Design the tool that pushes an aluminium sleeve, 8 mm outside and 5.99 mm in the bore, along a barrel of 8.2 mm bore and over a ball, with up to 475 N. Measured forward from its carriage's face when drawn back, the barrel runs from 33 to 71 mm, and sleeves drop in one at a time through a window from 43.1 to 50.5 mm; the stroke is 30 mm, must end with the finished part clear of the barrel, and must keep the next sleeve out until the tool is back. The cast-iron carriage offers a 6 mm reamed hole, 11 mm deep with a 0.5 mm chamfer at its mouth, and an M4 set screw from above; ten are needed a year.

The tool is a round punch, 7.9 mm in diameter and 42 mm long in front of the carriage. Drawn back, its tip stays in the barrel, 1.1 mm short of the window, so it never has to find the bore again. Pushed forward, it reaches 72 mm, 1 mm past the barrel's mouth, and pushes out a part that sticks. Its full diameter then lies under the window and holds up the next sleeve.

The flat face, 7.1 mm wide inside its 0.4 mm chamfer, covers the sleeve's bore, so it meets the ball when the ball is flush.

A 5.98 mm shank, 10 mm long, goes into the carriage and ends 1 mm short of the hole's depth. The shoulder therefore takes the thrust: 475 N on 10.5 mm² outside the chamfer is 45 MPa, which cast iron carries. O1, turned, hardened and ground, resists wear from the sleeves.

The model, in build123d:

```python
"""Punch."""

from build123d import *

CARRIAGE_WALL = 11
TOOL_D = 6
TOOL_PLAY = 0.02
PUNCH_FACE = 125
PUNCH_TIP = 83
PUNCH_D = 7.9
SHANK_L, TOOL_EDGE = CARRIAGE_WALL, 0.4
PUNCH_L = PUNCH_FACE - PUNCH_TIP


def turned(profile):
    with BuildPart() as tool:
        with BuildSketch(Plane.XZ):
            Polygon(*profile, (0, profile[-1][1]), (0, profile[0][1]), align=None)
        revolve(axis=Axis.Z)
    return tool.part


r, p, c = (TOOL_D - TOOL_PLAY) / 2, PUNCH_D / 2, TOOL_EDGE

result = turned([(r - c, 1 - SHANK_L), (r, 1 + c - SHANK_L), (r, 0), (p, 0), (p, PUNCH_L - c), (p - c, PUNCH_L)])
```
